Wanted: the finger grip of the winding key on a clockwork toy robot. It stays on the toy for good.

It sits on a shaft of 2 mm square wire, which leaves the robot's right side 22.4 mm above the table and ends 52.6 mm from the robot's middle. The right arm swings above it, as far out as 39.9 mm and down to 37 mm above the table. Nothing may reach further out than 65 mm.

An adult turns it with thumb and finger. People go on turning when the spring is tight, which puts 0.34 N·m on it, and it may be pushed down with 10 N. It also turns back by itself while the toy walks, so it mustn't touch table or arm. It is fitted last, onto the finished robot, and it is in full view. 30,000 a year.

A flat grip has to hold a square shaft without a weld or a separate socket. The bow is stamped from half-hard strip 1 thick, of S355 strength, and brass plated for looks.

Two slits divide its middle into three straps, pressed down, up and down again. Together they make a square passage for the shaft. The bow slides on and is squeezed, and the straps then grip opposite flats over 10.4 of length, which also resists the downward push.

Two lobes span 22. That leaves 11.4 to the table and over 3 to the arm as the key turns. The bow starts 42.2 from the robot's middle, 2.3 outside the arm, and ends at 54.6.

With fingers about 8 from the axis, each lobe takes 340/16 = 21 N, or 170 N·mm at the shaft. The three straps don't bend as one strip, though. The middle one presses on one edge of its flat, and the outer two on the opposite edge of theirs, 1.6 across: 340/1.6 = 213 N each way. The middle strap is 3.5 wide and held at both ends of the 6.4 long slits, and its push lies 2.4 from one end: 213 × 2.4 × 4²/6.4² = 200 N·mm, and 200/(3.5 × 1²/6) = 343 MPa. That is only just within the strip's 355 MPa.

The strap next to the robot is too weak as drawn. It takes about half of the 213 N, which makes 100 N·mm at its end, but between the slit's end and the narrow neck's outline only 0.9 of width holds it: 100/(0.9 × 1²/6) = 667 MPa, so it yields there. The neck must grow from 5.6 to 9 wide, and the outline from there to the lobes must keep at least 2 away from the slit's ends: 100/(2 × 1²/6) = 300 MPa. The span of 22 stays, and so do the gaps to table and arm.

The part in build123d (millimetres):

```python
"""Key bow. Three straps, pressed up and down in turn, grip the flats of the arbor, the robot's square shaft.
The origin lies on the shaft's axis, 42.2 from the robot's middle; x points away from the robot."""

import math
from build123d import *

HALF_HARD_BEND = 0.8  # inside radius of the straps' bends, in thicknesses
ARBOR = 2
BOW_T, BOW_SPAN, BOW_L, BOW_MID, BOW_NECK = 1, 22, 12.4, 10.4, 5.6
BOW_STRAPS = (-1, 1, -1)  # the side of the arbor on which each strap passes
BOW_SLITS, BOW_SLIT_W, BOW_SLIT_L, BOW_RAMP = (3.1, 7.6), 1, 6.4, 55
PRESS = 0.04  # interference of press fits


def polar(centre, distance, degrees):
    return (centre[0] + distance * math.cos(math.radians(degrees)), centre[1] + distance * math.sin(math.radians(degrees)))


def ribbon(moves, thick, start=(0, 0), heading=0):
    """The edge view of a bent strip. moves: lengths and (angle, radius) along its middle."""
    sides, point = ([], []), start
    for move in moves:
        if isinstance(move, tuple):
            angle, radius = move
            hand = math.copysign(90, angle)
            centre = polar(point, radius, heading + hand)
            steps = [(polar(centre, radius, heading - hand + angle * k / 2), heading + angle * k / 2) for k in range(3)]
        else:
            steps = [(point, heading), (polar(point, move, heading), heading)]
        for edges, across in zip(sides, (90, -90)):
            spots = [polar(p, thick / 2, h + across) for p, h in steps]
            edges.append(Edge.make_three_point_arc(*spots) if len(spots) == 3 else Edge.make_line(*spots))
        point, heading = steps[-1]
    ends = [Edge.make_line(sides[0][k] @ at, sides[1][k] @ at) for k, at in ((0, 0), (-1, 1))]
    return Face(Wire(sides[0] + sides[1] + ends))


BOW_RISE = (ARBOR + BOW_T - PRESS) / 2


def bow_outline():
    """The arbor lies along x, the two lobes along y."""
    half = BOW_SPAN / 2
    with BuildSketch() as outline:
        with BuildLine():
            Polyline((0, 0), (0, BOW_NECK / 2 - 0.4), (0.4, BOW_NECK / 2))
            Spline((0.4, BOW_NECK / 2), (2.6, 4.2), (4.2, 8), (8.2, half), tangents=[(1, 0.1), (1, 0)])
            Spline((8.2, half), (BOW_L, 7.2), (11.2, 4), (BOW_MID, 2), tangents=[(1, 0), (0, -1)])
            Line((BOW_MID, 2), (BOW_MID, 0))
            mirror(about=Plane.XZ)
        make_face()
    return outline.sketch


def bow_strap(side, reach):
    """Edge view of the bow where a strap passes over (1) or under (-1) the arbor."""
    ramp, bend = math.radians(BOW_RAMP), (HALF_HARD_BEND + 0.5) * BOW_T
    slope = (BOW_RISE - 2 * bend * (1 - math.cos(ramp))) / math.sin(ramp)
    flat = reach - 0.35 * ARBOR - 2 * bend * math.sin(ramp) - slope * math.cos(ramp)
    up = [(side * BOW_RAMP, bend), slope, (-side * BOW_RAMP, bend)]
    return ribbon([flat, *up, 0.7 * ARBOR, *up[::-1], flat], BOW_T, (-reach, 0))


with BuildPart() as bow:
    for start, end, side in zip((-1, *BOW_SLITS), (*BOW_SLITS, BOW_L + 1), BOW_STRAPS):
        extrude(Plane.YZ.offset(start) * bow_strap(side, BOW_SPAN), amount=end - start, dir=(1, 0, 0))
    extrude(bow_outline(), amount=4, both=True, mode=Mode.INTERSECT)
    with BuildSketch():
        with Locations(*[(x, 0) for x in BOW_SLITS]):
            SlotOverall(BOW_SLIT_L, BOW_SLIT_W, rotation=90)
    extrude(amount=4, both=True, mode=Mode.SUBTRACT)

result = bow.part
```
